A toy's head turns by hand, 25° each way, on a post fixed in its shoulders. Design the post; we need 100,000 a year. Two 0.8 mm wires run through it and must not chafe.

Datum is the top of the shoulder deck on the neck axis. The deck is 3 mm thick, with a 17.2 mm hole and two keyways, 3.2 mm wide, reaching 11.5 mm from the axis fore and aft. The post goes in from below; keep within 7 mm below datum. A loose collar of 17.3 mm bore stands on the deck, 5.8 mm high. Above it sits an O-ring, 17 × 1.5, at 6.7 mm.

The head's two shells close round the post from front and back. Their floor lies from 7.7 to 10.8 mm, with a 13.4 mm hole. Each has a stop lug, 3 mm wide, fore or aft, from 6.8 mm radius outward and up to 12.8 mm. A pull on an ear lifts one side of that floor with up to 210 N.

The head closes round the post from both sides, so the post can have a plain groove. It is 13 mm across and runs from 7.5 to 11.0 mm, with 0.2 mm free above and below the head's floor. Above it a 16.6 mm head holds the floor down. Two notches, fore and aft, open 37° to each side of the middle: 25° of turn plus 12° for half a lug. What remains are two solid sectors at left and right, where an ear's pull lifts.

With an 8 mm bore, 210 N acting 6.4 mm off the axis puts 210/82 + 1,340/185 = 10 MPa in the neck, well within ABS.

The 17 mm stem carries the O-ring. Two keys, 3 mm wide, stop it turning in the deck, and a 23 mm foot keeps it from being drawn out. Below the neck the bore opens to about 12.6 mm over a taper, which eases the wires through.

The groove is an undercut along the axis, so the mould parts through the axis and a slide draws the bore.

Sharp rims would chafe the wires, which can rub on the upper one whenever the head turns. So both mouths of the bore are rounded to 1 mm, and so is the edge where the taper meets the 8 mm bore. The bore's slide, drawn downward, forms the lower two rounds; the upper one needs a second, short slide from above. The slides meet at the foot of the upper round, where no flash may be left standing.

The model, in build123d:

```python
"""Neck post. Keyed in the chest; the head turns in its groove, and the motor's wires run through it"""

import math
from build123d import *

DRAFT = 1
NECK_TURN = 25
POST_D, POST_NECK_D, POST_HEAD_D, POST_FOOT_D, POST_BORE_D = 17, 13, 16.6, 23, 8
DECK = 3
POST_FOOT_T = 2.5
POST_TOP = 13.8
BORE_ROUND = 1  # on the bore's edges, so that they don't chafe the wires
LEDGE_Z = (7.7, 10.8)
STOP_W = 3
KEY_W = 3
KEY_L = 2.8
SIDES = (1, -1)


def slope(degrees):
    return math.tan(math.radians(degrees))


def along_x(x, y=0, z=0, way=1):
    """A plane that looks along X; its own x is the product's y."""
    return Plane((x, y, z), (0, 1, 0), (way, 0, 0))


def block(at, size, start, end, draft=DRAFT, r=0):
    """A box with corner radius r, of the given size at start, which widens by its draft toward end."""
    with BuildPart() as part:
        for level, grown in ((start, 0), (end, abs(end - start) * slope(draft))):
            with BuildSketch(at.offset(level)):
                if r:
                    RectangleRounded(size[0] + 2 * grown, size[1] + 2 * grown, r + grown)
                else:
                    Rectangle(size[0] + 2 * grown, size[1] + 2 * grown)
        loft(ruled=True)
    return part.part


def turned(profile, at=Plane.XY, rims=(), r=0):
    """A profile of (radius, height) revolved about the plane's axis, with its corners at rims rounded to r."""
    with BuildPart() as part:
        with BuildSketch(Plane(at.origin, at.x_dir, -at.y_dir)) as section:
            Polygon(*profile, align=None)
            if rims:
                fillet([section.vertices().sort_by_distance(Vector(*rim))[0] for rim in rims], r)
        revolve(axis=Axis(at.origin, at.z_dir))
    return part.part


foot, stem, neck, head, bore = [d / 2 for d in (POST_FOOT_D, POST_D, POST_NECK_D, POST_HEAD_D, POST_BORE_D)]
low, notch = -DECK - POST_FOOT_T, NECK_TURN + math.degrees(math.atan(STOP_W / 2 / (neck + 0.3)))
mouth, throat, top = (stem - 2, low - 0.2), (bore + 0.1, LEDGE_Z[0] - 1.5), (bore, POST_TOP)  # the bore's edges, on which the wires can rub
with BuildPart() as post:
    add(turned([mouth, (foot, low), (foot, -DECK - 0.2), (stem, -DECK - 0.05), (stem, LEDGE_Z[0] - 0.3), (neck, LEDGE_Z[0] - 0.2),
                (neck, LEDGE_Z[1] + 0.2), (head, LEDGE_Z[1] + 0.3), (head, POST_TOP - 0.2), top, throat, (stem - 2.2, LEDGE_Z[0] - 3.5)], rims=(mouth, throat, top), r=BORE_ROUND))
    add([block(along_x(s * (stem + KEY_L), 0, -DECK / 2 - 0.4, -s), (KEY_W, DECK + 0.4), 0, KEY_L + 0.5, 0) for s in SIDES])
    with BuildSketch(Plane.XY.offset(LEDGE_Z[1])):
        with PolarLocations(0, 2):
            Polygon((0, 0), (foot, -foot * slope(notch)), (foot, foot * slope(notch)), align=None)
        Circle(neck, mode=Mode.SUBTRACT)
    extrude(amount=POST_TOP, mode=Mode.SUBTRACT)

result = post.part
```
